We need the body of a box that a drone carries under its belly with blood and samples: 5 kg, at up to 2 g, in at least 14 litres inside 10 mm foam panels.

Datum: the middle of the top face with the door on, y toward the nose. A carrier on top holds the box by 4.3 mm holes at (±63, ±42) and (±63, ±126). The tail end is a separate door. It shuts at y = -179, bears on the outermost 7.5 mm of the end round sides and top, and must keep rain out although its edge has no seal. The foam panel inside it starts at y = -185. Its two hinges have 4.3 mm holes in the underside at (±82, -168) and (±82, -155).

There is room for 300 mm of width between the legs, 225 mm of height, and 300 mm ahead of the datum. It gets dropped, hosed and disinfected. 80 a year, with little money for tools.

A large hollow shape, few a year and rough handling point to rotomoulded polyethylene: the mould is simple, and HDPE takes knocks and disinfectant. It is moulded closed, and the tail end is milled open afterwards.

The box is 280 wide, 217 high and 386 long, with 3 mm walls and 11 mm corner radii, but 5 mm round the tail end. Inside the foam that leaves over 16 litres. Shallow scallops in the sides face the legs.

An open end of 3 mm plastic would sag out of square under load. So the wall turns in by 12 mm as a rim and out again as a 6 mm neck, tapered 10°. The rim stiffens the mouth and gives the door its seat, of which 2.5 mm is flat inside the 5 mm radius; the neck stands inside the door, so rain runs round it and drips off below. The mouth left is about 248 x 185 mm.

Twelve 4.1 mm holes take rivets for carrier and hinges. The eight on top share 98 N of payload, 12 N each on average, besides the box's own weight.

The model, in CadQuery:

```python
"""Cargo box. z = 0 is the ground, 255 below the datum on the top face."""

import math
import cadquery as cq


def both(points):
    """Each point, and its mirror image across x = 0."""
    return [(side * p[0], *p[1:]) for p in points for side in (1, -1)]


LEG_Y = 85
BOX_HALF, BOX_END, BOX_BOTTOM, BOX_TOP, BOX_R, DOOR_SEAM = 140, 201, 38, 255, 11, -179
SCALLOP_R, SCALLOP_DEPTH, SCALLOP_LEAN = 40, 4.5, 2.5
BOX_WALL = 3
RIM_R = 5
RIM_W = 12
RIM_NECK = 6
RIM_DRAFT = 10
RIM_BLEND = 1.5
LINER_TOP = BOX_TOP - BOX_WALL
HINGE_X = 82
RIVET_HOLE = 4.1
LEAF_RIVET_YS = (-168, -155)
LEAF_RIVETS = both([(HINGE_X, y) for y in LEAF_RIVET_YS])
HANGER_RIVETS = both([(63, y) for y in (-126, -42, 42, 126)])


def box_skin(inset=0):
    scallops = (  # scallops behind the legs
        cq.Workplane("XY", origin=(BOX_HALF + SCALLOP_R - SCALLOP_DEPTH, 0, BOX_TOP - BOX_R))
        .transformed(rotate=(0, -SCALLOP_LEAN, 0))
        .workplane(offset=-150)
        .pushPoints([(0, -LEG_Y), (0, LEG_Y)])
        .circle(SCALLOP_R + inset)
        .extrude(180)
    )
    return (
        cq.Workplane("XY")
        .box(2 * (BOX_HALF - inset), BOX_END - DOOR_SEAM - 2 * inset, BOX_TOP - BOX_BOTTOM - 2 * inset)
        .translate((0, (BOX_END + DOOR_SEAM) / 2, (BOX_BOTTOM + BOX_TOP) / 2))
        .edges("not <Y")
        .fillet(BOX_R - inset)
        .cut(scallops)
        .cut(scallops.mirror("YZ"))
    )


def box_section(y, inset, radius):
    return (
        cq.Workplane("XZ", origin=(0, y, (BOX_BOTTOM + BOX_TOP) / 2))
        .sketch()
        .rect(2 * (BOX_HALF - inset), BOX_TOP - BOX_BOTTOM - 2 * inset)
        .vertices()
        .fillet(radius)
        .finalize()
    )


def box_body(inset=0, neck=RIM_NECK):
    """The box behind the door, with rim and neck, or the room that lies inset inside it."""
    step = inset * math.tan(math.radians(45 - RIM_DRAFT / 2))
    body = (
        box_skin(inset)
        .edges("<Y")
        .fillet(RIM_R - inset)
        .union(box_section(DOOR_SEAM + inset, RIM_W + step, BOX_R - step).extrude(neck + inset, taper=RIM_DRAFT))
    )
    rim = body.faces("|Y").faces(">Y[1]").val()
    return body.newObject(rim.innerWires()[0].Edges()).fillet(RIM_BLEND + inset)


def rivet_holes(points, z):
    return cq.Workplane("XY", origin=(0, 0, z)).pushPoints(points).circle(RIVET_HOLE / 2).extrude(BOX_WALL)


result = (
    box_body()
    .cut(box_body(BOX_WALL))
    .cut(rivet_holes(LEAF_RIVETS, BOX_BOTTOM))
    .cut(rivet_holes(HANGER_RIVETS, LINER_TOP))
)
```
